I'd like you to take the core of a 58 mm omni wheel, the part that holds ten free rollers in two rows. Datum: the wheel's axis and its middle plane.

Each row has five rollers, 13 mm across and 19 mm long, on 2 × 24 mm steel pins. The pins lie tangentially, 22.5 mm from the axis, in planes 6.5 mm either side of the middle; one row is turned 36 degrees to the other. A cover closes each face in the pins' plane and holds the pins' outer halves. Five M2 × 8 screws per cover, 23 mm from the axis and midway between rollers, reach 5 mm below that plane into standard M2 nuts, 4 mm across flats.

The hub is an 11.9 mm spigot with two flats 9.9 mm apart. It brings up to 0.93 N m. One roller may carry 17 N. Only rollers may touch the floor. Indoor use, 6,000 a year.

Two five-armed stars, back to back and 36 degrees apart, form one moulding. PA6 is tough enough for knocks. The torque goes through the hub's flats at about 10 MPa peak, well within what nylon bears.

The arms end at 28 mm radius, 1 mm inside the rim. Each roller has a window 19.8 mm wide, 0.4 mm more than the roller at each end. The pins lie in half-round seats, with about 2 mm of pin bearing on each side of the window.

The windows make a simple two-plate mould possible: each half reaches through them to form the backs of the other row's arms. The windows narrow by 3 degrees so that these steel faces can part.

The nut pockets open at the backs of the arms and are 3.8 mm across flats, so each nut is pressed in and stays put while the wheel is built. Under the screw's pull it bears on 2.5 mm of nylon. Pockets up to 5.4 mm deep round the hub keep the walls even.

The part in CadQuery (millimetres):

```python
"""Wheel body. Two stars back to back, 36 degrees apart; each carries the lower half of a row's pin seats."""

import math
import cadquery as cq

OUTER_DRAFT = 0.5  # the bore widens from the middle plane to each face
M2_CLEAR = 2.3
SHUT_DRAFT = 3
WHEEL_D = 58
ROLLERS = 5
ROW_Z = 6.5
ROLLER_D = 13
ROLLER_PIN_D, ROLLER_PIN_L, PIN_PLAY, PIN_END_PLAY = 2, 24, 0.04, 0.4
ROLLER_ROOM, WINDOW_W, WINDOW_CORNER = 0.7, 19.8, 1.5
ARM_R = 28
ARM_SHOULDER = (24, 4.7)
WEB_R = 19
COVER_SCREW_R = 23
NUT_SEAT = 2.5
NUT_AF = 3.8  # 0.2 under an M2 nut, which is pressed in before the rollers cover it
WHEEL_BORE = 12
HUB_FLATS = 10
MOULD_DRAFT, MOULD_FILLET, POCKET_CORNER = 1, 0.5, 0.7
POCKET = ((8.4, 1.4), (7.2, 4.3), (11.4, 7.4), (14.8, 3.7), (19.2, 0.8)), 3.6  # half outline and depth of an arm's coring
DEEP_POCKET = ((8.7, 1.4), (7.6, 4.2), (11.3, 6.9), (13.5, 4.4)), 5.4
ROLLER_R = (WHEEL_D - ROLLER_D) / 2
ARM_START = 180 / ROLLERS


def slope(degrees):
    return math.tan(math.radians(degrees))


def around(tool, start=0):
    """One copy of a tool for each roller, turned about the wheel's axis."""
    return [tool.rotate((0, 0, 0), (0, 0, 1), start + 360 * k / ROLLERS) for k in range(ROLLERS)]


def from_face(tool):
    """Turn a tool that rises from z = 0 so that it sinks from z = ROW_Z."""
    return tool.rotate((0, 0, 0), (1, 0, 0), 180).translate((0, 0, ROW_Z))


def roller_windows(taper):
    """The five openings for a row of rollers, of their named size at z = ROW_Z and narrowing down to z = 0."""
    half, cradle = WINDOW_W / 2, WHEEL_D / 2 + ROLLER_ROOM
    corner = 2 * ROLLER_R - math.sqrt(cradle ** 2 - half ** 2)
    outline = (
        cq.Sketch()
        .arc((corner, half), (2 * ROLLER_R - cradle, 0), (corner, -half))
        .segment((WHEEL_D, -half))
        .segment((WHEEL_D, half))
        .close()
        .assemble()
        .vertices("<X")
        .fillet(WINDOW_CORNER)
    )
    window = cq.Workplane("XY").placeSketch(outline).extrude(ROW_Z, taper=taper)
    return around(from_face(window))


def coring(half, depth):
    """Five pockets that sink from z = ROW_Z and even the walls round the hub."""
    points = [(x, -y) for x, y in half] + list(reversed(half))
    outline = cq.Sketch().polygon(points + points[:1]).vertices().fillet(POCKET_CORNER)
    pocket = (
        cq.Workplane("XY")
        .placeSketch(outline)
        .extrude(depth, taper=MOULD_DRAFT)
        .faces(">Z")
        .edges()
        .fillet(MOULD_FILLET)
    )
    return around(from_face(pocket), ARM_START)


def pin_seats(z):
    """The room for a row's five pins, half in the body and half in the cover."""
    seat = (
        cq.Workplane("XZ", origin=(ROLLER_R, 0, z))
        .circle((ROLLER_PIN_D + PIN_PLAY) / 2)
        .extrude((ROLLER_PIN_L + PIN_END_PLAY) / 2, both=True)
    )
    return around(seat)


def arm_section(flat_r):
    """Half a row in section: flat out to flat_r, then a hollow that clears the other row's rollers and runs into the arms' round tip."""
    shoulder_r, shoulder_depth = ARM_SHOULDER
    tip = cq.Edge.makeTangentArc(
        cq.Vector(ARM_R, 0, ROW_Z),
        cq.Vector(-slope(2 * MOULD_DRAFT), 0, -1),
        cq.Vector(shoulder_r, 0, ROW_Z - shoulder_depth),
    )
    hollow = cq.Edge.makeTangentArc(tip.endPoint(), tip.tangentAt(1), cq.Vector(flat_r, 0, 0))
    corners = [cq.Vector(r, 0, z) for r, z in ((flat_r, 0), (0, 0), (0, ROW_Z), (ARM_R, ROW_Z))]
    flats = [cq.Edge.makeLine(a, b) for a, b in zip(corners, corners[1:])]
    return cq.Wire.assembleEdges([tip, hollow, *flats])


def wheel_bore():
    """Half of the bore, with its two driving flats, from the middle to a face."""
    flats = cq.Workplane("XY").rect(HUB_FLATS, WHEEL_D).extrude(ROW_Z, taper=-OUTER_DRAFT)
    return cq.Workplane("XY").circle(WHEEL_BORE / 2).extrude(ROW_Z, taper=-OUTER_DRAFT).intersect(flats)


def body_pockets():
    """The coring of one face of the wheel body."""
    return coring(*POCKET) + coring(*DEEP_POCKET)


star = cq.Workplane("XZ").newObject([arm_section(WEB_R)]).toPending().revolve(360, (0, 0, 0), (0, 1, 0))
for tool in [*roller_windows(SHUT_DRAFT), *body_pockets(), wheel_bore(), *pin_seats(ROW_Z)]:
    star = star.cut(tool)

nuts = (
    cq.Workplane("XY")
    .polarArray(COVER_SCREW_R, ARM_START, 360, ROLLERS)
    .polygon(6, NUT_AF / math.cos(math.radians(30)))
    .extrude(ROW_Z - NUT_SEAT)
)
screws = (
    cq.Workplane("XY")
    .polarArray(COVER_SCREW_R, ARM_START, 360, ROLLERS)
    .circle(M2_CLEAR / 2)
    .extrude(ROW_Z)
)
star = star.cut(nuts).cut(screws)

body = star.union(star.rotate((0, 0, 0), (0, 1, 0), 180))

result = body
```
